This ring lies loose round the wafer chuck of a plasma etcher, carries the wafer's plane outward and shields the electrode. Heights are from the flat shoulder it rests on; diameters are about the chuck's axis.

- Chuck: aluminium, 195.7 mm at 20 °C, top at 9.275 mm, running at 20 to 70 °C.
- Wafer on the chuck: 200 × 0.725 mm, placed within 0.2 mm. Stay 0.2 mm below it. Any wall round it: 0.3 to 1.5 mm larger in diameter.
- Ring top level with wafer top; no straight path for plasma to the chuck's side.
- Cover the shoulder to 326 mm; keep 0.5 mm from a shield of 332 mm bore.
- Capacitance, shoulder to plasma: 250 pF at most.
- Fluorocarbon plasma in vacuum, up to 200 °C; wear must leave as gas and deposits must cling.
- Lifted by one side off a warm chuck without jamming.
- 600 a year, in small lots.

Wear that leaves as gas and low capacitance point to quartz glass: 10 mm of it over this area gives about 190 pF. Small lots favour cutting it cold from plate and diamond-grinding it; lapping then leaves the matt surface that holds deposits.

Wafer top is at 9.275 + 0.725 = 10 mm, so that is the thickness. A pocket 1 mm deep puts a ledge 0.275 mm under the wafer and blocks the path to the chuck along the wafer's round edge. At 201 mm it leaves 0.5 mm a side. Its rim is broken by only 0.2 mm, to keep the mouth within the 1.5 mm rule.

The chuck grows 0.225 mm in diameter by 70 °C, so the bore is 196.1 mm, 0/−0.05. Its lowest 5 mm flare by 0.25 mm a side, so a tilted ring does not wedge. The 330 mm rim clears the shield even with the ring off-centre. Rim and foot have 0.3 mm chamfers against chipping.

CAD program (OpenSCAD, mm):

```openscad
// Focus ring.

$fn = 720;

OUTER_D = 330;
THICKNESS = 10;
CHUCK_D = 195.7;  // the etcher's aluminium wafer chuck 200, cooled to 70 C or less
BORE_PLAY = 0.4;  // 0/-0.05, cold; the chuck has room to grow up to 97 C
LEAD_HEIGHT = 5;  // the bore widens to the seat, so that a tilted ring does not wedge
LEAD_FLARE = 0.25;  // a side
POCKET_D = 201;  // +0.1/0; wafer pocket 200: 0.3 to 1.5 over the wafer, up to its mouth
POCKET_DEPTH = 1;  // a 0.725 wafer on a chuck 9.275 high lies flush, 0.275 over the ledge
POCKET_FILLET = 0.25;  // the grinding wheel's corner, so that no crack starts there
EDGE_BREAK = 0.2;  // on the pocket's rim and lip, so that the wafer's edge faces an upright wall
CHAMFER = 0.3;  // on the edges that are handled and set down, against chipping
BORE_D = CHUCK_D + BORE_PLAY;

outer_r = OUTER_D / 2;
bore_r = BORE_D / 2;
pocket_r = POCKET_D / 2;
ledge_z = THICKNESS - POCKET_DEPTH;

module ring_profile() {
    polygon(concat(
        // The underside is one flat seat on the electrode's shoulder
        [
            [outer_r, CHAMFER],
            [outer_r - CHAMFER, 0],
            [bore_r + LEAD_FLARE + CHAMFER, 0]
        ],
        // The lead-in leaves a short land, which centres the ring on the chuck
        [
            [bore_r + LEAD_FLARE * (1 - CHAMFER / LEAD_HEIGHT), CHAMFER],
            [bore_r, LEAD_HEIGHT],
            [bore_r, ledge_z - EDGE_BREAK]
        ],
        // The pocket's floor is the ledge under the wafer's overhang
        [[bore_r + EDGE_BREAK, ledge_z]],
        [
            for (a = [-90 : 15 : 0])
                [
                    pocket_r - POCKET_FILLET + POCKET_FILLET * cos(a),
                    ledge_z + POCKET_FILLET + POCKET_FILLET * sin(a)
                ]
        ],
        [
            [pocket_r, THICKNESS - EDGE_BREAK],
            [pocket_r + EDGE_BREAK, THICKNESS]
        ],
        // The top and its outer rim
        [
            [outer_r - CHAMFER, THICKNESS],
            [outer_r, THICKNESS - CHAMFER]
        ]
    ));
}

rotate_extrude()
    ring_profile();
```
